People walk close to the truck's nose, and the steered drive wheel turns right behind it. Keep their feet out.

Measure from the vertical steering axis and the floor. The turning drive sweeps a radius of 207 mm. The steel skirt's inner face is 232 mm ahead of the axis at the centre, and its lower edge is 137 mm up. Two steel tabs will hold the ends, 203 mm to either side and 112 mm ahead of the axis, from 74 to 112 mm high.

A safety scanner beside the wheel looks across the nose 115 mm above the floor. From 160 mm ahead of the axis forward it needs a clear view, 15 mm above and below that plane. Keep at least 25 mm off the floor. Take a 1,000 N push from a kerb or pallet. One per truck, 150 a year.

The danger is a turning circle, so the guard is an arc about the same axis. Its outside radius is 232.1 mm, which touches the skirt's inner face at the centre. At 6.35 mm thick, 19 mm stays clear of the turning drive.

It is laser cut flat from S235 and rolled. From 30 to 160 mm high, it overlaps the skirt by 23 mm, enough for the weld. It runs 62° to each side and so reaches both tabs.

A slot from 95 to 135 mm high lets the scanner see through, with 20 mm above and below its plane. It ends at 47°, which leaves solid metal where the tabs are welded.

The band under the slot is 65 mm high and spans about 335 mm. Treated as a straight beam fixed at both ends, it sees 42 N·m from 1,000 N, or 96 MPa. The curve makes it stiffer than that.

The model, in CadQuery:

```python
"""Foot guard. A rolled strip about the steering axis, welded to the skirt in the middle and to a tab at each end."""

import math
import cadquery as cq

T5 = 4.76
T6 = 6.35
STEER_Y = -58
NOSE_Y = -295
VEE = 2
FOOT_GUARD_Z = (30, 160)
FOOT_GUARD_ANGLE = 62
FOOT_SLOT_Z = (95, 135)
FOOT_SLOT_ANGLE = 47

FOOT_GUARD_R = (STEER_Y - NOSE_Y) * math.cos(math.radians(VEE)) - T5


def wedge(angle, z0, z1):
    """A wedge from the axis, open to the given angle on each side of -Y and reaching past the strip."""
    x = 3 * FOOT_GUARD_R * math.sin(math.radians(angle))
    y = -3 * FOOT_GUARD_R * math.cos(math.radians(angle))
    return cq.Workplane("XY", origin=(0, 0, z0)).polyline([(0, 0), (-x, y), (x, y)]).close().extrude(z1 - z0)


z0, z1 = FOOT_GUARD_Z
guard = (
    cq.Workplane("XY", origin=(0, 0, z0))
    .circle(FOOT_GUARD_R)
    .circle(FOOT_GUARD_R - T6)
    .extrude(z1 - z0)
    .intersect(wedge(FOOT_GUARD_ANGLE, z0, z1))
    .cut(wedge(FOOT_SLOT_ANGLE, *FOOT_SLOT_Z))
)

result = guard
```
